On a robot joint's motor shaft we need a piece that carries the brake disc. Datum: the brake's top face, z = 0, positive away from the motor.

- Shaft: hollow, bore 26 mm, ground seat 33.06 mm, ending at z = -2. A separate 25 mm tube turns inside it and runs on through.
- Back bearing, 35 x 47 x 7: its inner ring ends at z = -18 and must be clamped by this part.
- Brake body: bore 44 mm, from z = -18 up.
- Disc: z = -5 to -2, square hole 39.1 mm across flats with corners rounded to 43.4 mm. It must slide freely and passes 6.8 N m.
- Tube's tail bearing, 25 x 32 x 4: outer ring held at z = 0 to 4.
- Magnetic code ring: bore 40 mm, z = 0.5 to 4, with two M2 set screws at 0° and 90°.

Up to 2,150 rpm, dry. 1,200 a year.

All the neighbours share one axis, so the piece is turned from 42CrMo4 bar, and only its four flats are milled. The bore is 33 mm. With 0.06 mm interference over 16 mm the press fit makes about 36 MPa and holds some 118 N m at a friction of 0.12, far above the brake's 6.8, so no key is needed.

A 38 mm nose, 1 mm long, bears on the bearing's inner ring only. The body is 43 mm, 0.5 mm clear of the brake's bore, with flats 39 mm apart from z = -10 upward. The disc floats on them with 0.1 mm of play.

At the far end a 31.99 mm seat takes the tail bearing against a lip of 29 mm bore, which clears the 25 mm tube. The code ring sits on a 39.96 mm pilot against a shoulder. The flats run on through this pilot, so the set screws bear on flat metal.

The model, in FreeCAD:

```python
"""Brake hub large."""

import FreeCAD as App
import Part
from FreeCAD import Vector

BREAK = 0.4  # edges
SLIP = 0.04  # play of turned pilots and bonded seats
BEARING_FIT = 0.01  # k5 on shafts, N6 in seats

BRAKE_PILOT = 2  # the fixed back bearing stands so far into the brake, which clamps its outer ring; it takes the gear's thrust both ways
TAIL_BEARING_WIDTH = 4
BRAKE_HUB_TOP = 4  # over the brake
TAIL_SHOULDER = 1.5  # under the tail bearing
CODE_FLANGE = (0.5, BRAKE_HUB_TOP)  # of the motor's code ring: from, to

hub_seat = 33  # under wave generator and brake hub
bearing = (35, 47)  # bore, outside
tail_bearing = 32  # between brake hub and output shaft: outside
brake = (88, 20)  # outside, height
brake_hub = (39, 43)  # across flats, across corners


def chamfered(corners):
    """(diameter, z) or (diameter, z, chamfer) round a half section, as points on the XZ plane."""
    points = []
    for before, here, after in zip([corners[-1], *corners], corners, [*corners[1:], corners[0]]):
        p = Vector(here[0] / 2, 0, here[1])
        if len(here) == 2:
            points.append(p)
        else:
            points += [p + (Vector(q[0] / 2, 0, q[1]) - p).normalize() * here[2] for q in (before, after)]
    return points


def brake_hub_section():
    """z is 0 on the brake's top. The nose clamps the back bearing's inner ring; the other end holds tail bearing and code ring."""
    nose, corners, pilot = bearing[0] + 3, brake_hub[1], brake_hub[0] + 1 - SLIP
    seat, shoulder = tail_bearing - BEARING_FIT, tail_bearing - 3
    front, stop = BRAKE_PILOT - brake[1], BRAKE_HUB_TOP - TAIL_BEARING_WIDTH
    return [(hub_seat, front, BREAK), (nose, front, 0.2), (nose, front + 1), (corners, front + 1, BREAK), (corners, CODE_FLANGE[0], 0.2), (pilot, CODE_FLANGE[0]),
            (pilot, BRAKE_HUB_TOP, BREAK), (seat, BRAKE_HUB_TOP, BREAK), (seat, stop), (shoulder, stop, 0.2), (shoulder, stop - TAIL_SHOULDER, 0.2), (hub_seat, stop - TAIL_SHOULDER)]


def make_brake_hub():
    points = chamfered(brake_hub_section())
    section = Part.Face(Part.makePolygon(points + points[:1]))
    hub = section.revolve(Vector(0, 0, 0), Vector(0, 0, 1), 360)
    flat = Part.makeBox(5, brake_hub[1], brake[1], Vector(brake_hub[0] / 2, -brake_hub[1] / 2, -brake[1] / 2))
    for k in range(4):
        hub = hub.cut(flat.rotated(Vector(0, 0, 0), Vector(0, 0, 1), k * 90))
    return hub.removeSplitter()


result = make_brake_hub()
Part.show(result)
```
